In a robot's ankle drive, a belt pulley sits on the input shaft of a reducer, outside a 10 mm drive plate, and the shaft's outer end needs a support. Measured from the plate's outer face, the pulley is 68 mm across and reaches 17.5 mm out; the shaft's end bearing, 8 × 19 × 6 mm, begins at 17.8 mm, and the support must leave the shaft 0.2 mm of end float. The belt leaves to one side and pulls with up to 52 N plus its pretension. Behind the plate the reducer has eight M5 threads, right through its 10 mm flange, on a 96 mm circle, but the two nearest the belt are taken. Two 4 mm dowels stand 4 mm out of the plate on that circle, square to the belt. The room is dry, and two supports are needed a year.

The bearing has to sit true to the reducer, so the two dowels locate the cap and the screws only clamp it. Six M5 × 40 pass through cap and drive plate into the reducer, and one set of screws holds all three.

I mill it from 7075 as a 110 mm drum. The wall is 18 mm high with a 36.5 mm inner radius, which clears the pulley by 2.5 mm and the belt on it by about 1.3. It is open toward the motor. The 7 mm roof holds the bearing in a sliding seat, 6 mm deep, behind a 16 mm hole, so the shaft comes out without a puller. The seat ends 24 mm from the plate and the bearing at 23.8 mm, which gives the 0.2 mm of float.

Roof and wall are cut straight across, 26 mm from the axis. That still leaves metal round the nearest screw heads, and the pulley's rim shows beyond the edge.

The model, in build123d:

```python
"""Ankle cap. Its roof is cut straight across, and leaves the pulley's rim open."""

import math
from collections import namedtuple
from build123d import *

X, Y, Z = Vector(1, 0, 0), Vector(0, 1, 0), Vector(0, 0, 1)
CLEARANCE = {2: 2.4, 2.5: 2.9, 3: 3.4, 4: 4.5, 5: 5.5, 6: 6.6, 8: 9}
COUNTERBORE = {2.5: 5, 3: 6.5, 4: 8, 5: 9.5, 6: 11, 8: 14}
FLUSH_HEAD = 2.24  # ISO 10642: head over thread diameter
LEAD_IN = 0.5
DOWEL_D = 4
DOWEL_FIT = 0.02
Fixing = namedtuple("Fixing", "points way d length thick sunk head dowels", defaults=(0, "cap", ()))


def ring(centre, way, circle, angles, x_dir=None):
    """Points on a bolt circle."""
    plane = Plane(centre, x_dir=x_dir or (Y if abs(way.X) > 0.9 else X), z_dir=way)
    return [plane.from_local_coords(Vector(circle / 2, 0).rotate(Axis.Z, a)) for a in angles]


Gear = namedtuple("Gear", "size flange flange_t body length pilot circle bolt holes out_d out_circle out_bolt out_holes out_t torque peak grams ratio bore", defaults=(100, 8))
SIZE_25 = Gear(25, 107, 10, 86, 41, 67, 96, 5, 8, 58, 42, 8, 8, 16, 108, 157, 1500)
Bearing = namedtuple("Bearing", "name bore outside width lip")
INPUT_BEARING = Bearing("698", 8, 19, 6, 16)
SEAT_TIGHT = 0.01
SEAT_FREE = 0.01
PLATE = 10
BELT_PITCH = 3
PITCH_LINE = 0.38
CAP_ROOM = 18
CAP_HEIGHT = 25
CAP_HORN = 26
CAP_BRIM = 8
CAP_MARGIN = 7
CAP_TAPER, CAP_LIP, CAP_LIP_RADIUS = 8, 18.5, 3.5  # only for a lipped wall, which this cap does not have: the mouth narrows with the belt up to a lip, so that a thin wall ends bluntly
CAP_DOWEL = 4  # how far two dowels stand out of the plate, to centre a cap's bearing on the gear


def tip_radius(teeth):
    return teeth * BELT_PITCH / math.tau - PITCH_LINE


def cap_radius(gear):
    return gear.circle / 2 + CAP_MARGIN


def flange_angles(gear):
    """A gear flange's holes: those under the cap's wall, and the two in the belt's way."""
    every = [(k + 0.5) * 360 / gear.holes for k in range(gear.holes)]
    return every[1:-1], [every[0], every[-1]]


def cap_dowels(gear):
    """On the plate's face, between the cap's screws."""
    return ring((0, 0, 0), Z, gear.circle, [s * 2 * 360 / gear.holes for s in (-1, 1)])


DOWN = (Align.CENTER, Align.CENTER, Align.MAX)


def wrap(*rounds):
    """The face inside a taut line that runs anticlockwise round circles (x, y, r): r = 0 is a corner, r < 0 a hollow."""
    runs = []
    for (x0, y0, r0), (x1, y1, r1) in zip(rounds, rounds[1:] + rounds[:1]):
        angle = math.atan2(y1 - y0, x1 - x0) - math.acos((r0 - r1) / math.hypot(x1 - x0, y1 - y0))
        normal = Vector(math.cos(angle), math.sin(angle))
        runs.append((Vector(x0, y0) + normal * r0, Vector(x1, y1) + normal * r1))
    with BuildSketch() as sketch:
        with BuildLine():
            for (start, end), (following, _) in zip(runs, runs[1:] + runs[:1]):
                Line(start, end)
                if (following - end).length > 1e-6:
                    TangentArc(end, following, tangent=end - start)
        make_face()
    return sketch.sketch


def polygon(points, radius=0):
    with BuildSketch() as sketch:
        with BuildLine():
            Polyline(*points, close=True)
        make_face()
        if radius:
            fillet(sketch.vertices(), radius)
    return sketch.sketch


def rectangle(u0, u1, v0, v1, radius=0):
    return polygon([(u0, v0), (u1, v0), (u1, v1), (u0, v1)], radius)


def disc(d, u=0, v=0):
    return Face(Wire.make_circle(d / 2)).moved(Pos(u, v))


def slab(outline, axis, start, end, mode=Mode.ADD):
    """Extrudes an outline along an axis. The outline is drawn in (y, z), (x, z) or (x, y)."""
    plane = Plane.YZ.offset(start) if axis == X else Plane.XZ.offset(-start) if axis == Y else Plane.XY.offset(start)
    extrude(plane * outline, abs(end - start), dir=axis * math.copysign(1, end - start), mode=mode)


def hole(points, way, d, depth, lead=0, start=0):
    """Holes that go in against way, from start below each point."""
    with Locations(*[Plane(Vector(p) - way * start, z_dir=way) for p in points]):
        Cylinder(d / 2, depth, align=DOWN, mode=Mode.SUBTRACT)
        if lead:
            Cone(d / 2, d / 2 + lead, lead, align=DOWN, mode=Mode.SUBTRACT)


def clearance(*fixings):
    for f in fixings:
        hole(f.points, f.way, CLEARANCE[f.d], f.thick, (FLUSH_HEAD * f.d - CLEARANCE[f.d]) / 2 if f.head == "flush" else 0)
        if f.sunk:
            hole(f.points, f.way, COUNTERBORE[f.d], f.sunk)
        if f.dowels:
            hole(f.dowels, f.way, DOWEL_D - DOWEL_FIT, f.thick)


def bearing_seat(bearing, centre, way, thick, fit=-SEAT_TIGHT):
    hole([centre], way, bearing.outside + fit, bearing.width, LEAD_IN)
    hole([centre], way, bearing.lip, thick)


def cap_fixing(gear, brim=False):
    top, sunk = CAP_BRIM if brim else CAP_HEIGHT, 6 if gear.size == 20 else 5
    length = 20 if brim else 40 if gear.size == 25 else 35
    return Fixing(ring((0, 0, top), Z, gear.circle, flange_angles(gear)[0]), Z, gear.bolt, length, top + PLATE, sunk)


def cap_wall(teeth, radius, lipped=False):
    """A wall round the large pulley, open toward the motor."""
    room = round(tip_radius(teeth) + 2.5, 1)
    with BuildSketch() as sketch:
        Circle(radius)
        Circle(room, mode=Mode.SUBTRACT)
        if lipped:
            add(wrap((0, 0, room), (room / math.sin(math.radians(CAP_TAPER)), 0, 0)), mode=Mode.SUBTRACT)
            add(rectangle(CAP_LIP, 2 * radius, -room, room, CAP_LIP_RADIUS), mode=Mode.SUBTRACT)
        else:
            add(rectangle(0, radius, -room, room), mode=Mode.SUBTRACT)
        add(rectangle(min(CAP_HORN, radius / 2), radius, -radius, radius), mode=Mode.SUBTRACT)
    return sketch.sketch


def cap_roof(gear, teeth):
    radius = cap_radius(gear)
    horn = min(CAP_HORN, radius / 2)
    with BuildSketch() as sketch:
        Circle(radius)
        add(rectangle(horn, radius, -radius, radius), mode=Mode.SUBTRACT)
        Circle(max(round(tip_radius(teeth) + 5), horn + 8))
        fillet([v for v in sketch.vertices() if abs(v.X - horn) < 0.01 and math.hypot(v.X, v.Y) < radius - 1], 6)
    return sketch.sketch


def cap_seats(gear):
    """The outer bearing's sliding seat and the two dowel holes that centre it."""
    bearing_seat(INPUT_BEARING, (0, 0, CAP_ROOM), -Z, CAP_HEIGHT - CAP_ROOM, SEAT_FREE)
    hole(cap_dowels(gear), -Z, DOWEL_D + DOWEL_FIT, CAP_DOWEL + 1.5)


def bearing_cap(gear, teeth, roof=None):
    """Carries the input shaft's outer bearing over the large pulley."""
    with BuildPart() as cap:
        slab(cap_wall(teeth, cap_radius(gear)), Z, 0, CAP_ROOM)
        slab(roof or cap_roof(gear, teeth), Z, CAP_ROOM, CAP_HEIGHT)
        cap_seats(gear)
        clearance(cap_fixing(gear))
    return cap.part


radius = cap_radius(SIZE_25)

result = bearing_cap(SIZE_25, 72, disc(2 * radius) - rectangle(CAP_HORN, radius, -radius, radius))
```
